This plate ties the four arms of a small quadcopter together at the top. Take the aircraft's centre as datum. The arm roots are flat, lie at one height and run out at 45 degrees. Each has four M2.5 threads, which gives sixteen in all: (±49.5, ±32.5), (±32.5, ±49.5), (±32.2, ±20.2) and (±20.2, ±32.2) mm. The last two sets also carry pillars and spacers of 5 mm for the equipment above, so the plate is clamped between them and the roots.

At full thrust each arm pushes inward along its own line with 37 N. A radio receiver, 13 x 30 mm, is taped on top with its middle at (-42, 0) and its long side along y. It must not lie on metal or carbon, which would screen it. The aircraft flies indoors, and every gram counts. We need two plates a year.

The plate has to hold sixteen points in one plane, carry 37 N from each arm and stay clear to radio. Glass-epoxy board, 1.6 mm thick, does all three, and a board shop routes outline and holes in one setting.

Each corner is cut square to its arm, 33 mm wide. Less two holes of 2.9 mm, that leaves at least 27 x 1.6 mm, so the push makes under 1 MPa. The load asks for little material, and parts of the middle can go.

The sides are hollowed to 51 mm from the centre. Two windows of 14 x 24 mm and four slots lighten the field between the screws. The window on the receiver's side ends at x = -29, which leaves a solid land of 22 mm for its 13 mm width. Window corners are rounded to 4 mm and outer corners to 3 mm, which a router cuts without extra work.

The part in CadQuery (millimetres):

```python
"""Upper plate."""

import math
import cadquery as cq

ARM_ANGLES = (45, 135, 225, 315)  # degrees from +x, anticlockwise from above
PLATE_T = 1.6
CLEAR = {2: 2.4, 2.2: 2.6, 2.5: 2.9, 3: 3.4, 6.35: 6.8}  # clearance holes
INNER_SCREW, OUTER_SCREW = (37, 8.5), (58, 12)
UPPER_CORNER, UPPER_CORNER_W, UPPER_WAIST = 63.5, 33, 51
UPPER_WINDOW = (22, 14, 24)  # x, length, width
UPPER_SLOTS = ((22, 24, 7), (41, 22, 5))  # y, length, width


def turned(x, y, angle):
    """A point of an arm, in the aircraft's plan."""
    c, s = math.cos(math.radians(angle)), math.sin(math.radians(angle))
    return x * c - y * s, x * s + y * c


def pair(point):
    """A point and its mirror image across the x axis."""
    return [(point[0], -point[1]), point]


OUTER_SCREWS = [turned(*p, a) for a in ARM_ANGLES for p in pair(OUTER_SCREW)]
INNER_SCREWS = [turned(*p, a) for a in ARM_ANGLES for p in pair(INNER_SCREW)]


def upper_plate_blank():
    plan = cq.Workplane("XY").moveTo(*turned(UPPER_CORNER, -UPPER_CORNER_W / 2, ARM_ANGLES[0]))
    for a in ARM_ANGLES:
        plan = plan.lineTo(*turned(UPPER_CORNER, UPPER_CORNER_W / 2, a)).threePointArc(
            turned(UPPER_WAIST, 0, a + 45), turned(UPPER_CORNER, -UPPER_CORNER_W / 2, a + 90)
        )
    return plan.close().extrude(PLATE_T).edges("|Z").fillet(3)


windows = (
    cq.Workplane("XY")
    .rarray(2 * UPPER_WINDOW[0], 1, 2, 1)
    .rect(*UPPER_WINDOW[1:])
    .extrude(PLATE_T)
    .edges("|Z")
    .fillet(4)
)

plate = upper_plate_blank().cut(windows)
for y, length, width in UPPER_SLOTS:
    plate = (
        plate.faces(">Z")
        .workplane(origin=(0, 0, PLATE_T))
        .pushPoints(pair((0, y)))
        .slot2D(length, width)
        .cutThruAll()
    )
plate = (
    plate.faces(">Z")
    .workplane(origin=(0, 0, PLATE_T))
    .pushPoints(OUTER_SCREWS + INNER_SCREWS)
    .hole(CLEAR[2.5])
)

result = plate
```
